- Purpose: keeps a track beam from tipping sideways where it rests on its column.
- The beam is a box tube 200 mm high with 14 mm corner radii. It stands on a flat steel seat that reaches 75 mm beyond the tube's outer side.
- Two pieces brace each beam from outside, 120 mm to either side of the column's middle.
- Screws through the seat stand 41 mm out from the tube and 192 mm from the column's middle; their 30 mm washers must stay free.
- Worst case: 2 kN sideways at rail height, 250 mm above the seat, all on one beam.
- 160 a year, indoors.

Two kilonewtons at 250 mm give 500 N m, or 250 N m for each of the two pieces on a beam.

A flat web in the plane of that moment is the simplest brace: 12 mm S235, cut by laser, tumbled, then welded to seat and tube and painted with the frame.

The foot is 72 mm long and stops 3 mm inside the seat's edge, which leaves a ledge for the weld. At the foot, 250,000/(12×72²/6) = 24 MPa. The upright edge runs 130 mm up the tube, well past its rounded corner and onto the flat side. The outer edge rises 60 mm before it slopes in, so the foot's end is no thin point. The washers begin more than 50 mm along the beam from the plate.

CAD program (build123d, mm):

```python
"""Beam gusset."""

import math
from build123d import *

X = Vector(1, 0, 0)
Y = Vector(0, 1, 0)


def facing(way, at=(0, 0, 0), x=None):
    """The plane through a point that looks a given way."""
    return Plane(at, x_dir=x or (Y if abs(way.X) > 0.9 else X), z_dir=way)


def outline(points):
    """A closed sketch through corners (u, v) or rounded corners (u, v, radius)."""
    with BuildSketch() as sketch:
        corners = [p[:2] for p in points]
        clockwise = sum(a[0] * b[1] - b[0] * a[1] for a, b in zip(corners, corners[1:] + corners[:1])) < 0
        Polygon(*(corners[::-1] if clockwise else corners), align=None)
        for p in points:
            if len(p) > 2:
                fillet(sketch.vertices().sort_by_distance((p[0], p[1], 0))[0], p[2])
    return sketch.sketch


def turned(profile, on=Plane.XY, mode=Mode.ADD):
    """Revolves corners (radius, height) about the normal of a plane."""
    section = Plane(on.origin, x_dir=on.x_dir, z_dir=-on.y_dir)
    return revolve(section * outline(profile), Axis(on.origin, on.z_dir), mode=mode)


def raised(sketch, z0, z1, on=Plane.XY, taper=0, mode=Mode.ADD):
    """Extrudes a sketch from one height over a plane to another."""
    return extrude(on.offset(z0) * sketch, abs(z1 - z0), dir=on.z_dir * math.copysign(1, z1 - z0), taper=taper, mode=mode)


def cutter(h):
    """The room that one hole takes, below z = 0."""
    r, over = h.d / 2, 0.5
    end = -h.depth - over * h.through
    if h.head[0]:
        mouth = [(h.head[0] / 2, over), (h.head[0] / 2, -h.head[1]), (r, -h.head[1])]
    elif h.kind in ("bore", "ream"):
        width, angle = h.lead
        mouth = [(r + width, over), (r + width, 0), (r, -width / math.tan(math.radians(angle)))]
    else:
        mouth = [(r, over)]
    floor = [(r, end), (0, end - h.cone)]
    if h.kind == "tap" and not h.through:
        core, deeper = (h.d - h.pitch) / 2, end - 3 * h.pitch
        floor = [(r, end), (core, end), (core, deeper), (0, deeper)]
    with BuildPart() as part:
        turned([(0, over), *mouth, *floor])
    return part.part


def drill(*groups):
    add([room.moved(Location(facing(h.way, p))) for h, room in zip(groups, map(cutter, groups)) for p in h.spots], mode=Mode.SUBTRACT)


def plate(sketch, thickness, *holes):
    with BuildPart() as part:
        raised(sketch, 0, thickness)
        drill(*holes)
    return part.part


GUSSET_T = 12
GUSSET = [(0, 0), (72, 0), (72, 60), (0, 130)]

result = plate(outline(GUSSET), GUSSET_T)
```
